- Shaft of a direct-drive drone motor, up to 6,500 rpm. Datum: z up from the motor's mounting face.
- Two 696 bearings (6 by 15 by 5). The lower, at z = 2.5 to 7.5, is already fixed in the housing when the shaft slides in. The upper, at 23 to 28, is held on the shaft by its inner ring.
- A 0.7 mm DIN 471 circlip under the lower bearing takes the thrust.
- Rotor bell: roof from z = 32 to 36, bore 5.97, pressed on; a loose ring fills 28 to 32.
- Propeller hub on the bell: 5 thick, bore 9, to be centred. Its cap, from z = 48.1 to 50.6, has a 4.1 hole to be centred too. Both are driven through the bell, not by the shaft.
- 38 N upward. No room below z = -0.5.
- Rain. 1,600 a year.

The thrust decides the shape. The bell pushes up against a shoulder at z = 36, the shaft carries the load down, and the circlip hands it to the lower bearing. The press fit need not hold it. In the circlip's groove, 5.7 across, 38 N is 1.5 MPa.

Three fits share the 6 mm diameter. Up to z = 22 the shaft is 5.993, so it slides through the fixed bearing; above that it is 6.005, which grips the upper inner ring; from z = 32 it is 6.023, which grips the bell. No press force then passes through the balls.

The shoulder is 8.95 across and doubles as the hub's pilot, ending 0.5 below the hub's top. A 3.9 nose runs on to z = 50.6 and centres the cap.

I turn it from 420 stainless, which resists rain and hardens to 50 HRC, then grind the seats, since fits of a few microns do not come off the lathe.

The shoulder lets the bell on only from the lower end. Through a bore of 5.97 the sliding 5.993 would have to be forced, 0.023 tight, and the edge of the circlip's groove would shave that bore. So I ask the bell's designer to bore it to 6 H7, and grind the bell's seat on the shaft to 6 s6, about 6.023; that still grips by at least 0.007. The sliding end then passes freely, and the upper bearing's seat at most 0.006 tight. A taper from z = 31 to 32, inside the loose ring, leads the bell onto its seat. Shaft and bell must change together: in a 5.97 bore this seat would be 0.053 tight.

Nor can the wheel grind a sharp corner under the shoulder, and what it leaves would hold the bell off its seat. An undercut 1 wide and 0.2 deep, at z = 35 to 36, gives the wheel room to run out. It leaves the shaft 5.62 across, where 38 N is still 1.5 MPa.

The model, in CadQuery:

```python
"""Motor shaft."""

import cadquery as cq

BREAK = 0.5  # the hub's pilot ends this far below the hub's top
MOTOR_H = 36
BELL_ROOF = 4
SHAFT_D = 6
BEARING_Z = (2.5, 23)
CLIP_GROOVE_D = 5.7
CLIP_GROOVE_W = 0.8
CLIP_T = 0.7
SHAFT_END = 0
CLIP_Z = BEARING_Z[0] - CLIP_T  # the thrust goes through the circlip straight into the lower bearing
HUB_PILOT_D, NOSE_D = 9, 4
HUB_T = 5
CAP_T = 2.5
BLADE_ROOT_T = 4.5
PTFE_T = 0.5
RUBBER_GAP = 0.8
HUB_TOP = MOTOR_H + HUB_T
BLADE_Z = HUB_TOP + RUBBER_GAP + PTFE_T + BLADE_ROOT_T / 2
CAP_Z = 2 * BLADE_Z - HUB_TOP


def half_section(profile):
    """The face that turns into a round piece; profile: (place along the axis, diameter) all round it."""
    return cq.Workplane("XZ").polyline([(d / 2, a) for a, d in profile]).close()


JOURNAL_D, TIGHT_D, TIGHT_FROM = SHAFT_D - 0.007, SHAFT_D + 0.005, BEARING_Z[1] - 1  # g5 slides through the lower bearing; the upper one is pressed on k5, by its inner ring
BELL_SEAT_D, BELL_SEAT_FROM, BELL_LEAD = SHAFT_D + 0.023, MOTOR_H - BELL_ROOF, 1  # s6 for the bell's bore of 6 H7, and the taper that leads it on
UNDERCUT_D, UNDERCUT_W = BELL_SEAT_D - 2 * 0.2, 1  # the grinding wheel runs out here, so that the bell meets the shoulder
SHAFT_OUTSIDE = [(SHAFT_END, SHAFT_D - 0.6), (SHAFT_END + 0.3, JOURNAL_D), (CLIP_Z, JOURNAL_D), (CLIP_Z, CLIP_GROOVE_D), (CLIP_Z + CLIP_GROOVE_W, CLIP_GROOVE_D), (CLIP_Z + CLIP_GROOVE_W, JOURNAL_D),
                 (TIGHT_FROM, JOURNAL_D), (TIGHT_FROM, TIGHT_D), (BELL_SEAT_FROM - BELL_LEAD, TIGHT_D), (BELL_SEAT_FROM, BELL_SEAT_D),
                 (MOTOR_H - UNDERCUT_W, BELL_SEAT_D), (MOTOR_H - UNDERCUT_W, UNDERCUT_D), (MOTOR_H, UNDERCUT_D),
                 (MOTOR_H, HUB_PILOT_D - 0.05), (HUB_TOP - 0.8, HUB_PILOT_D - 0.05), (HUB_TOP - BREAK, HUB_PILOT_D - 0.65), (HUB_TOP - BREAK, NOSE_D - 0.1), (CAP_Z + CAP_T - 0.3, NOSE_D - 0.1), (CAP_Z + CAP_T, NOSE_D - 0.7)]

section = half_section([(SHAFT_END, 0), *SHAFT_OUTSIDE, (CAP_Z + CAP_T, 0)])
shaft = section.revolve(360, (0, 0), (0, 1))

result = shaft
```
